- **Job:** closes the top and rear of the left support leg of a pallet stacker.
- **Datum:** y forward from the truck's rear, z above the floor, x from the leg's middle.
- **Leg sides:** two 10 mm plates, inner faces 130 mm apart. Their rear and upper edge runs through (y 690, z 35), (690, 245), (890, 245), (1060, 120) and (1790, 120).
- **Sole:** an 8 mm plate between the sides, z 35 to 43, from y 698 to 1540.
- **Load:** 8 kN upward at the wheel bogie's pivot, y 1668, z 50.
- **Bogie stop:** the bogie's top corners are rounded 15 mm, with centres 70 mm fore and aft of the pivot and 41 mm above it. This part must stop them at about 5° of rocking.
- **Scanner bracket:** two M6 screws from above at y 719 and 851, 35 mm toward the truck's middle.
- **Number:** 150 a year, painted with the chassis.

At y 1060 the leg is only 85 mm high and carries 8 kN x 608 mm = 4.9 kNm. The two sides alone would see about 200 MPa. With a top plate and the sole they become a closed box at about 50 MPa, so this part works as a flange as well as a cover.

One strip of 8 mm S235 does it, laser-cut 130 mm wide and bent three times at 10 mm inside radius. It follows the sides' edge from the rear foot, over the root and down the slope into the toe, with no cross seams to weld at the bends. It ends at y 1765, so the last 25 mm of the leg's top stay open.

The thickness also sets the bogie's stop. With the top face at z 120, the underside lies at 112, and the bogie's corners touch it at 5°. The scanner's two M6 holes are tapped in the flat over the root, where 8 mm is more than one diameter of thread.

CAD program (OpenSCAD, mm):

```openscad
// Left leg back.

$fn = 96;

EDGE_BREAK = 0.3;  // on the large plates that a hand meets; it is brushed on at the bench, as they don't fit the tumbler
PLATE = 8;
BEAM_TOP = 245;
LEG_IN = 565;
LEG_W = 150;
LEG_T = 10;
LEG_Y = 690;
LEG_LOW = 35;
LEG_TOP = 120;
LEG_X = LEG_IN + LEG_W / 2;
LEG_SLOPE = [890, 1060];
TOE_Y = [1570, 1800];
BRACKET_HOLES = [for (s = [-1, 1]) [s * 66, -60]];
LEG_SCANNER = [545, 785];
BEND = 10;  // inside radius

LEG_BACK = [
    [LEG_Y, LEG_LOW],
    [LEG_Y, BEAM_TOP],
    [LEG_SLOPE[0], BEAM_TOP],
    [LEG_SLOPE[1], LEG_TOP],
    [TOE_Y[1] - LEG_T, LEG_TOP]
];
END_Y = LEG_BACK[4][0] - 25;

function unit(v) = v / norm(v);
function left(v) = [-v[1], v[0]];

// The line at a depth to the left of a path, with its bends rounded about shared centres.
function skin(points, thickness, radius, depth) =
    let (last = len(points) - 1,
         ways = [for (i = [0:last - 1]) unit(points[i + 1] - points[i])])
    [
        points[0] + depth * left(ways[0]),
        for (i = [1:last - 1])
            let (before = ways[i - 1],
                 after = ways[i],
                 turn = atan2(cross(before, after), before * after),
                 mean = (before + after) / (1 + before * after),
                 r = turn > 0 ? radius + thickness : -radius,
                 centre = points[i] + r * left(mean),
                 start = atan2(before[1], before[0]),
                 steps = ceil($fn * abs(turn) / 360))
            for (j = [0:steps])
                let (a = start + turn * j / steps)
                centre + (depth - r) * [-sin(a), cos(a)],
        points[last] + depth * left(ways[last - 1])
    ];

// The section of bent sheet that lies to the left of a line, with both its faces drawn in by inset.
function strip(points, thickness, radius, inset = 0) =
    let (near = skin(points, thickness, radius, inset),
         far = skin(points, thickness, radius, thickness - inset))
    concat(near, [for (i = [len(far) - 1:-1:0]) far[i]]);

// Bent sheet across x, with its long side edges broken.
module bent_sheet(points, thickness, radius, half_width, edge) {
    full = strip(points, thickness, radius);
    drawn_in = strip(points, thickness, radius, edge);
    n = len(full);
    polyhedron(
        points = concat(
            [for (p = drawn_in) [-half_width, p[0], p[1]]],
            [for (p = full) [-half_width + edge, p[0], p[1]]],
            [for (p = full) [half_width - edge, p[0], p[1]]],
            [for (p = drawn_in) [half_width, p[0], p[1]]]
        ),
        faces = concat(
            [[for (i = [0:n - 1]) i]],
            [for (k = [0:2], i = [0:n - 1])
                let (j = (i + 1) % n)
                [k * n + i, (k + 1) * n + i, (k + 1) * n + j, k * n + j]],
            [[for (i = [n - 1:-1:0]) 3 * n + i]]
        ),
        convexity = 6
    );
}

// Cuts a corner of the section, which points outwards at an angle, along the whole width.
module break_end(corner, angle, size) {
    rotate([90, 0, 90])
        linear_extrude(LEG_W, center = true)
            translate(corner)
                rotate(angle)
                    translate([-size / sqrt(2), -1])
                        square(2);
}

module leg_back(edge = EDGE_BREAK) {
    path = concat([[END_Y, LEG_TOP]], [for (i = [3:-1:0]) LEG_BACK[i]]);
    difference() {
        bent_sheet(path, PLATE, BEND, LEG_W / 2 - LEG_T, edge);

        // end edges
        break_end([END_Y, LEG_TOP], 45, edge);
        break_end([END_Y, LEG_TOP - PLATE], -45, edge);
        break_end([LEG_Y, LEG_LOW], 225, edge);
        break_end([LEG_Y + PLATE, LEG_LOW], -45, edge);

        // scanner bracket holes
        for (h = BRACKET_HOLES)
            translate([LEG_X - LEG_SCANNER[0] + h[1], LEG_SCANNER[1] + h[0], BEAM_TOP - 20])
                cylinder(d = 6, h = 40);
    }
}

leg_back();
```
